The scrap collector beside our machine is a floor-standing sheet-steel box. Its lower front is a drawer; you close the upper front, before the blower.

Measure heights from the box's bottom edge and depths from its front edge:
- The side walls are 1.5 mm cold-rolled steel, 397 mm apart inside.
- The underside of the top is at 538.5 mm.
- The drawer's top edge is at 241 mm, and it must slide freely.
- An inner shelf has its top at 245 mm and its front leg 20.5 mm back.

The panel lies flush with the front edges and is fixed for good to both side walls, with no fasteners in view. It stiffens the box's mouth and takes pushes from hands and knees, but no suction. The whole box is painted afterwards. 60 a year, indoors.

A flat sheet would meet the side walls only on its thin edge and would drum when pushed. I fold all four edges back instead, as a shallow pan. The side flanges lie against the walls and can be welded from inside, so the front stays clean. The top and bottom flanges stiffen the long edges.

The material is 1.5 mm DC01, like the walls, so the weld joins equal thicknesses. Laser cutting and four bends need no tooling of their own at 60 a year.

The pan is 397 mm wide and runs from 244 to 538.5 mm, which leaves 3 mm over the drawer. The flanges reach 20 mm back from the front face; the lower one so ends 0.5 mm before the shelf's leg. Inside bend radius is 1.5 mm, equal to the sheet. At the corners the flanges stop just short of each other, so they fold without touching.

The part in CadQuery (millimetres):

```python
"""Collector front."""

from math import radians, sin
import cadquery as cq

THIN = 1.5
END_FLANGE = 20
BOX_W = 400
BOX_H = 540
BOX_SEAM = 243

BEND = 2 * THIN  # outer radius of the bends
GAP = 0.3  # between neighbouring flanges at the corners

WIDTH = BOX_W - 2 * THIN
BOTTOM, TOP = BOX_SEAM + 1, BOX_H - THIN
HEIGHT = TOP - BOTTOM
MIDDLE = (BOTTOM + TOP) / 2


def flange(rim, outward, length):
    """A bend and its leg, folded to the rear along a rim of the given length."""
    outward = cq.Vector(*outward)
    plane = cq.Plane(origin=rim, xDir=outward, normal=outward.cross(cq.Vector(0, 1, 0)))
    s = sin(radians(45))
    bend = (
        cq.Workplane(plane)
        .moveTo(-BEND, 0)
        .threePointArc((-BEND + BEND * s, BEND - BEND * s), (0, BEND))
        .lineTo(-THIN, BEND)
        .threePointArc((-BEND + (BEND - THIN) * s, BEND - (BEND - THIN) * s), (-BEND, THIN))
        .close()
        .extrude(length / 2 - BEND, both=True)
    )
    leg = (
        cq.Workplane(plane)
        .center(-THIN / 2, (BEND + END_FLANGE) / 2)
        .rect(THIN, END_FLANGE - BEND)
        .extrude(length / 2 - THIN - GAP, both=True)
    )
    return bend.union(leg)


front = (
    cq.Workplane("XY")
    .box(WIDTH - 2 * BEND, THIN, HEIGHT - 2 * BEND)
    .translate((0, THIN / 2, MIDDLE))
    .union(flange((-WIDTH / 2, 0, MIDDLE), (-1, 0, 0), HEIGHT))
    .union(flange((WIDTH / 2, 0, MIDDLE), (1, 0, 0), HEIGHT))
    .union(flange((0, 0, BOTTOM), (0, 0, -1), WIDTH))
    .union(flange((0, 0, TOP), (0, 0, 1), WIDTH))
)

result = front
```
